The arm of a swing clamp carries the clamping force from a rod to an M8 adjusting bolt. Take the origin on the rod's axis at the arm's underside. The rod ends in a 45 degree cone, 15.9 mm across at z = 0 and 7 mm high, tapped M8; an M8 x 16 cap screw, head 13 mm across and 8 high, draws the arm down and must not stand proud. The bolt is vertical at y = 50, screwed in from below, and pushes up with as much as 603 N. The user sets the arm at any angle and holds it with a spanner while tightening to 20 N m. It swings a quarter turn each cycle, so mass at the tip counts, and coolant wets it. Volume: 3,000 a year.

Bright C45 square bar, 19 mm, already has the flat sides a spanner needs. It is sawn, milled from below, above and on the slope, bored for the cone and painted black against coolant.

The height adds up from the seat: 7.5 mm of cone, which keeps the rod's end 0.5 mm off the floor, 2.8 mm of web under the screw head, and a counterbore of 8.7 that sinks the head.

The plain cone has no key, so any angle is possible, and at 45 degrees it lets go when the screw is slackened. Beside its mouth the walls are only 1.05 mm thick, after the 0.5 mm chamfer on the arm's edge. A slimmer taper would wedge them apart harder.

The arm runs 11 mm behind the axis and 9 mm past the bolt. Its top falls 5 mm over the last 25, which takes 8 g off the tip and still leaves 15.8 mm of height at the M8 thread.

The part in build123d (millimetres):

```python
"""Arm."""

import math
from build123d import *

ROD_D = 16
EDGE = 0.4
M8 = 8
SHANK_D = ROD_D - 0.1  # the wide end of the rod's cone, at the arm's underside
CONE_ANGLE, CONE_H = 45, 7  # the screw wedges the arm on this cone at any angle; slackened, it lets go
CONE_SLOPE = math.tan(math.radians(CONE_ANGLE / 2))
ARM_L, ARM_W, ARM_H = 70, 19, 19
ARM_TAIL, REACH = 11, 50
ARM_TIP = ARM_L - ARM_TAIL
SLOPE_L, SLOPE_DROP = 25, 5
CREASE_Y, SLOPE_ANGLE = ARM_TIP - SLOPE_L, math.degrees(math.atan(SLOPE_DROP / SLOPE_L))
ARM_H_AT_BOLT = ARM_H - (REACH - CREASE_Y) * SLOPE_DROP / SLOPE_L
ARM_EDGE = 0.5
ARM_HOLE_D, ARM_CBORE_D, ARM_CBORE_DEPTH = 9, 14, 8.7
ARM_SEAT_DEPTH = CONE_H + 0.5  # the rod's end stays off the floor
ARM_SEAT_FLOOR_D = SHANK_D - 2 * ARM_SEAT_DEPTH * CONE_SLOPE
UP = (Align.CENTER, Align.CENTER, Align.MIN)
DOWN = (Align.CENTER, Align.CENTER, Align.MAX)


def rims(part, d, *heights):
    """The round edges of diameter d at these heights."""
    circles = part.edges().filter_by(GeomType.CIRCLE)
    return [e for e in circles if abs(2 * e.radius - d) < 1e-3 and any(abs(e.arc_center.Z - z) < 1e-3 for z in heights)]


with BuildPart() as arm:
    with BuildSketch(Plane.YZ):
        Polygon((-ARM_TAIL, 0), (ARM_TIP, 0), (ARM_TIP, ARM_H - SLOPE_DROP), (CREASE_Y, ARM_H), (-ARM_TAIL, ARM_H), align=None)
    extrude(amount=ARM_W / 2, both=True)
    crease = arm.edges().filter_by(Axis.X).group_by(Axis.Z)[-1].sort_by(Axis.Y)[-1]
    chamfer([e for e in arm.edges() if e != crease], ARM_EDGE)
    # Sunk screw over the cone seat
    with Locations((0, 0, ARM_H)):
        CounterBoreHole(ARM_HOLE_D / 2, ARM_CBORE_D / 2, ARM_CBORE_DEPTH)
    Cone(SHANK_D / 2, ARM_SEAT_FLOOR_D / 2, ARM_SEAT_DEPTH, align=UP, mode=Mode.SUBTRACT)
    # Thread of the clamping bolt
    with Locations((0, REACH, 0)):
        Hole(M8 / 2)
    chamfer(rims(arm, ARM_CBORE_D, ARM_H) + rims(arm, M8, 0), EDGE)
    with Locations(Pos(0, REACH, ARM_H_AT_BOLT) * Rot(-SLOPE_ANGLE, 0, 0)):
        Cone(0, M8 / 2 + EDGE, M8 / 2 + EDGE, align=DOWN, mode=Mode.SUBTRACT)

result = arm.part
```
